- Stops a drone's folding arm when it is fully spread, and keeps it from rattling. A separate latch locks the arm.
- The arm, a 16 mm tube, swings in sideways between two hub plates 21 mm apart. Its pivot is 34 mm inboard.
- Datum: the spread tube's axis, midway between the plates. y points away from the arriving tube.
- M2.5 bolts pass through both plates at y = 12 and y = 18.5, in line with the catch's middle.
- Motor reaction of 0.41 N m presses the tube against the catch with 12 N on two of the drone's four folding arms. On the other two it pulls the tube away from the catch with 12 N, and the latch holds it.
- Opened and closed by hand at every outing, in wet and in cold.
- Yearly need: 400.

The tube must snap in and out by hand, so the catch has two springy jaws, 1.6 mm thick and 8 mm long. They reach 12° past the tube's crown, and end 0.3 mm inside the tube's circle. That narrows the mouth to 15.1 mm, and each jaw gives way by about 0.5 mm. The jaws measure 19.2 mm over their backs, which leaves 0.9 mm to each plate for that movement. Flared lips 3 mm long lead the tube in.

This bite of 0.3 mm stops the rattling. In a seat with the tube's own 16 mm all round, the closed jaws would touch the tube but not press on it. Powder printing can leave the seat up to 0.3 mm wide, and a carbon tube can be 0.1 mm thin. Together they take about 0.15 + 0.05 = 0.2 mm from each jaw's bite. A bite of 0.2 mm could thus be used up, while 0.3 mm keeps the jaws pressing on the tube. The bite starts only at the crown, so the tube still goes fully home.

Behind the jaws, two posts 5.6 mm in diameter fill the 21 mm gap, so the bolts clamp solid nylon and not the spring. A 1.6 mm web joins posts and jaws and carries the 12 N. It starts 6 mm behind the tube's axis, so each jaw has 7.6 mm to bend over, and its strain stays near 2% as it snaps (1.5 × 1.6 × 0.47 / 7.6²). A web from 4 mm would leave 5.6 mm, and 3.6%.

PA12 powder printing suits 400 a year. The part is printed on its side, so that the jaws bend along the layers. Upright, each flexing would pull the layers apart.

CAD program (FreeCAD, mm):

```python
"""Arm catch. Stops the spread tube, and keeps it from rattling: two springy jaws close past its crown, led on by flared lips."""

import math
import FreeCAD as App
import Part
from FreeCAD import Vector


def sin(degrees):
    return math.sin(math.radians(degrees))


def cos(degrees):
    return math.cos(math.radians(degrees))


def polar(radius, angle):
    return (radius * cos(angle), radius * sin(angle))


CLEAR = {2.5: 2.7, 3: 3.2, 4: 4.3}  # ISO 273 fine clearance holes
PLATE_GAP = 21
CATCH_W = 8
CATCH_SCREWS = (12, 18.5)
CATCH_POST = 5.6
CATCH_JAW, CATCH_WRAP, CATCH_LEAD = 1.6, 12, 3  # the jaws reach this angle past the tube's crown
CATCH_BITE = 0.3  # the jaws end this far inside the tube's circle, so that they press on it
TUBE_D = 16

r, back = TUBE_D / 2, TUBE_D / 2 + CATCH_JAW
barb = polar(r - CATCH_BITE, 90 + CATCH_WRAP)
lip = barb[0] - CATCH_LEAD

x = -CATCH_W / 2
jaw = [(0, r), barb, (lip, r + 0.3), (lip, back), (0, back)]  # bites on the tube past its crown
upper = Part.makePolygon([Vector(x, y, z) for y, z in jaw])
lower = Part.makePolygon([Vector(x, y, -z) for y, z in reversed(jaw)])
outer = Part.Arc(Vector(x, 0, back), Vector(x, back, 0), Vector(x, 0, -back)).toShape()
inner = Part.Arc(Vector(x, 0, -r), Vector(x, r, 0), Vector(x, 0, r)).toShape()
profile = Part.Wire(upper.Edges + [outer] + lower.Edges + [inner])
jaws = Part.Face(profile).extrude(Vector(CATCH_W, 0, 0))

# web, from y = 6, which leaves the jaws free to bend
web = Part.makeBox(CATCH_JAW, CATCH_SCREWS[-1] - 6, PLATE_GAP, Vector(-CATCH_JAW / 2, 6, -PLATE_GAP / 2))
web = web.cut(Part.makeCylinder(r + CATCH_JAW / 2, CATCH_W, Vector(x, 0, 0), Vector(1, 0, 0)))

# posts between the plates
feet = [Vector(0, y, -PLATE_GAP / 2) for y in CATCH_SCREWS]
posts = [Part.makeCylinder(CATCH_POST / 2, PLATE_GAP, foot) for foot in feet]
catch = jaws.multiFuse([web] + posts)
for foot in feet:
    catch = catch.cut(Part.makeCylinder(CLEAR[2.5] / 2, PLATE_GAP, foot))

result = catch.removeSplitter()
Part.show(result)
```
